One cross member carries both halves of a drone's tailplane, which slide onto it from left and right. It passes through a 10.2 mm bore in the tail cone, whose sides lie 27 mm from the middle, and enters a 10.2 mm bore in each half that ends 153 mm from the middle. An M3 screw from below locks each half, 138 mm out, and is undone now and then for repairs. In a gust each half lifts with up to 60 N, acting 260 mm from the middle. A thin pin behind it takes the twist. 100 a year.

Each half's 60 N acts 233 mm outside the tail cone, which makes 14 N m where the rod leaves it. A solid 10 mm bar has a section modulus of 98 mm³, so the stress is 142 MPa, about half of what 6061-T6 takes before it yields.

A carbon tube would be lighter, but the locking screws need a thread that survives repeated use, and carbon won't hold one. So I saw the rod from plain 6061 bar, with no turning: the bores already leave 0.2 mm.

It is 304 mm long, 1 mm short of the bores' ends on each side, so the tailplane halves seat against the tail cone and not on the rod. The two M3 cross holes go right through, which makes tapping easy. They lie 14 mm from the ends, where hardly any bending is left to weaken.

The model, in FreeCAD:

```python
"""Tail rod."""

import FreeCAD as App
import Part
from FreeCAD import Vector

TAIL_ROD = (1340, 10, 152)
TAIL_SCREW_X = 138
X = Vector(1, 0, 0)
Z = Vector(0, 0, 1)


def rod(start, way, d, length):
    return Part.makeCylinder(d / 2, length, Vector(*start), way)


_, d, reach = TAIL_ROD
spar = rod((-reach, 0, 0), X, d, 2 * reach)
for x in (-TAIL_SCREW_X, TAIL_SCREW_X):
    spar = spar.cut(rod((x, 0, -d), Z, 3, 2 * d))

result = spar
Part.show(result)
```
